Design the floor of a two-bay SFP+ cage, including the latch that holds each module. Take x from the mouth, y from the middle and z up; the floor's top lies at z 0.25, and the bays are centred on y ±7.75. The cage's side walls have outer faces at y ±15, are 0.25 thick and can be welded. Each has notches 3.6 long at x 1.5, 19.8 and 29.8, open below and reaching up to z 0.85. A divider 0.25 thick passes through in tabs 1.5 long at y ±0.625: at x 3, 15.5 and 32 on the negative side, and x 3 and 24 on the positive. Connectors begin at x 38.5. The board's face meets z 0 at x 48.8 and falls away 1.5° towards the mouth. Each module has a triangular latch post, 0.65 proud, with its straight face at x 2.5. Kick-out springs push a latched module towards the mouth with 13 N. The latch must free it with at most 5 N, may not go below z -0.87 at x 3, and should bear a 90 N pull. Contact foil hooks round the front edge beside each latch in strips 2.6 wide, centred 4.9 to each side of the latch's middle. Yearly need: 20,000.

The latch decides the material: phosphor bronze, 0.3 thick, stamped at 45° to the strip because it bends both ways, then nickel-plated.

Each latch is a tongue 6 wide and 17.5 long, between slits that run to x 17.8, and raised about 0.33 at its hole so that it follows the module. Freeing the post takes 0.98 of travel: 3 x 110,000 x 0.0135 x 0.98 / 15.45³ = 1.2 N before friction, with about 200 MPa at the root. The kick-out springs press the post on the hole's edge with up to 13 N, and at a friction of 0.2 that adds 2.6 N. They also pull the lowered tongue back up, as its hole then lies 0.65 below its root: 13 x 0.65 / 15.45 = 0.5 N more. That makes 4.3 N in all, within the 5 N, though a friction of 0.25 would use up the rest. A tongue 12.5 long would take 3.7 N to bend and 7.1 N in all, 2.1 N too much. The foil's band crosses under the tongues from x 12.8 to 14.3 and must not be welded to them; as the lowered tongues press it down by up to 0.04, its welds should also keep 1.5 clear of the slits. The tip flares down to lead the post in. The hole's straight edge lies at x 2.35, 0.15 ahead of the post's face. Beside the hole, 90 N gives 90 / (2.4 x 0.3) = 125 MPa in plain tension, but bending adds to it: by estimate the floor yields from about 53 N with tongues 12.5 long, and these have the same section, so a pull test must decide.

Three lips a side wrap outside the walls for spot welds. The rear edge turns down to the board at x 36.5, short of the connectors. Slots pass the divider, and notches 0.4 deep sink the foil's hooks.

The part in FreeCAD (millimetres):

```python
"""Cage floor. Floor of both bays, with latch tongues and welding lips; its rear edge turns down to the board."""

from math import radians, tan

import FreeCAD as App
import Part
from FreeCAD import Vector

BAY_W = 14
CAGE_L = 48.8
BAY_PITCH = 15.5
STRIP_T = 0.25
SLIT = 0.3
TILT = 1.5
BAYS = (-BAY_PITCH / 2, BAY_PITCH / 2)
CAGE_W = BAY_PITCH + BAY_W + 2 * STRIP_T
LEAF_Y = (BAY_PITCH - BAY_W - STRIP_T) / 2
DIVIDER_LEGS = {-LEAF_Y: (15.5, 32), LEAF_Y: (24, 44)}
TAB_L = 1.5
FLOOR_L, FLOOR_T, FLOOR_TAB_X, PLAY = 36.5, 0.3, 3, 0.05
FLOOR_Z = STRIP_T - FLOOR_T
LIPS_X, LIP_L, LIP_H, LIP_R = (1.5, 19.8, 29.8), 3, 2.3, 0.6
TONGUE_W, TONGUE_L, TONGUE_RISE, FLARE_L, FLARE_ANGLE = 6, 17.5, 0.35, 1.2, 30
CATCH_X, CATCH_L, CATCH_W, CATCH_TIP = 2.35, 3.5, 3.6, 1.4  # for the SFF-8432 latch post, 2.5 behind the module's stop
HOOK_NOTCH = 0.4
FLOOR_LEAF_Y = 4.9
FLOOR_LEAF_W = 2.6

XZ = App.Rotation(Vector(1, 0, 0), 90)
YZ = App.Rotation(Vector(1, 1, 1), 120)


def lift(x):
    """How high the tilted cage stands over the board, x behind its mouth."""
    return (CAGE_L - x) * tan(radians(TILT))


def strip(plane, points, t, r):
    """Section of a strip t thick along the corners of its middle line, bent at inside radius r."""
    middle = [Vector(*p) for p in points]
    way = (middle[1] - middle[0]).normalize()
    last = middle[0] + Vector(way.y, -way.x) * (t / 2)
    edges = []
    # up the left side of the middle line, then back along the other
    for path in (middle, middle[::-1]):
        ways = [(b - a).normalize() for a, b in zip(path, path[1:])]
        normals = [Vector(-d.y, d.x) for d in ways]
        start = path[0] + normals[0] * (t / 2)
        edges.append(Part.makeLine(last, start))
        last = start
        for i, corner in enumerate(path[1:-1]):
            d0, d1 = ways[i], ways[i + 1]
            inward = (d1 - d0).normalize()
            center = corner + inward * ((r + t / 2) / ((d0 + d1).Length / 2))
            left = d0.cross(d1).z > 0
            radius = r if left else r + t
            reach = -radius if left else radius
            p0 = center + normals[i] * reach
            p1 = center - inward * radius
            p2 = center + normals[i + 1] * reach
            edges += [Part.makeLine(last, p0), Part.Arc(p0, p1, p2).toShape()]
            last = p2
        end = path[-1] + normals[-1] * (t / 2)
        edges.append(Part.makeLine(last, end))
        last = end
    section = Part.Face(Part.Wire(edges))
    section.Placement = plane
    return section


def opening(x, y, length, width):
    """Cutter through the flat floor, centred on x, y."""
    return Part.makeBox(length, width, 2 * t, Vector(x - length / 2, y - width / 2, -t))


def upright_edges(solid, x):
    """Vertical edges of the solid at x."""
    return [e for e in solid.Edges if e.BoundBox.ZLength > t and abs(e.CenterOfMass.x - x) < 1e-6]


t, mid, edge = FLOOR_T, FLOOR_Z + FLOOR_T / 2, CAGE_W / 2 - STRIP_T - PLAY
lip_y, lip_root, crest = (CAGE_W + t) / 2, CAGE_W / 2 - LIP_R - SLIT, mid + TONGUE_RISE
slots = [(x, y) for y, xs in DIVIDER_LEGS.items() for x in (FLOOR_TAB_X, *xs) if x < FLOOR_L]

floor = strip(
    App.Placement(Vector(0, -edge, 0), XZ),
    [(0, mid), (FLOOR_L - FLARE_L, mid), (FLOOR_L, t / 2 - lift(FLOOR_L))],
    t,
    LIP_R,
).extrude(Vector(0, 2 * edge, 0))

tongue_slits = [opening((TONGUE_L + SLIT) / 2, y, TONGUE_L + SLIT, TONGUE_W + 2 * SLIT) for y in BAYS]
hook_notches = [opening(HOOK_NOTCH / 2, y, HOOK_NOTCH, 2 * FLOOR_LEAF_Y + FLOOR_LEAF_W + SLIT) for y in BAYS]
tab_slots = [opening(x, y, TAB_L + 4 * PLAY, STRIP_T + 2 * PLAY) for x, y in slots]
lip_notches = [
    opening(x, side * edge, LIP_L + 2 * SLIT, 2 * (edge - lip_root))
    for x in LIPS_X for side in (-1, 1)
]
floor = floor.cut(tongue_slits + hook_notches + tab_slots + lip_notches)

for x in LIPS_X:
    for side in (-1, 1):
        lip = strip(
            App.Placement(Vector(x - LIP_L / 2, 0, 0), YZ),
            [(side * lip_root, mid), (side * lip_y, mid), (side * lip_y, LIP_H)],
            t,
            LIP_R,
        ).extrude(Vector(LIP_L, 0, 0))
        floor = floor.fuse(lip)

# each tongue stands up into its bay, so that it presses on the module's underside
for y in BAYS:
    tongue = strip(
        App.Placement(Vector(0, y - TONGUE_W / 2, 0), XZ),
        [(TONGUE_L + SLIT, mid), (TONGUE_L, mid), (FLARE_L, crest),
         (t / 4, crest - FLARE_L * tan(radians(FLARE_ANGLE)))],
        t,
        LIP_R,
    ).extrude(Vector(0, TONGUE_W, 0))
    corners = [
        Vector(CATCH_X, y + CATCH_W / 2, 0),
        Vector(CATCH_X, y - CATCH_W / 2, 0),
        Vector(CATCH_X + CATCH_L, y - CATCH_TIP / 2, 0),
        Vector(CATCH_X + CATCH_L, y + CATCH_TIP / 2, 0),
    ]
    catch = Part.Face(Part.makePolygon(corners + corners[:1])).extrude(Vector(0, 0, crest + t))
    catch = catch.makeFillet(0.15, upright_edges(catch, CATCH_X))
    catch = catch.makeFillet(0.4, upright_edges(catch, CATCH_X + CATCH_L))
    floor = floor.fuse(tongue).cut(catch)

result = floor.removeSplitter()
Part.show(result)
```
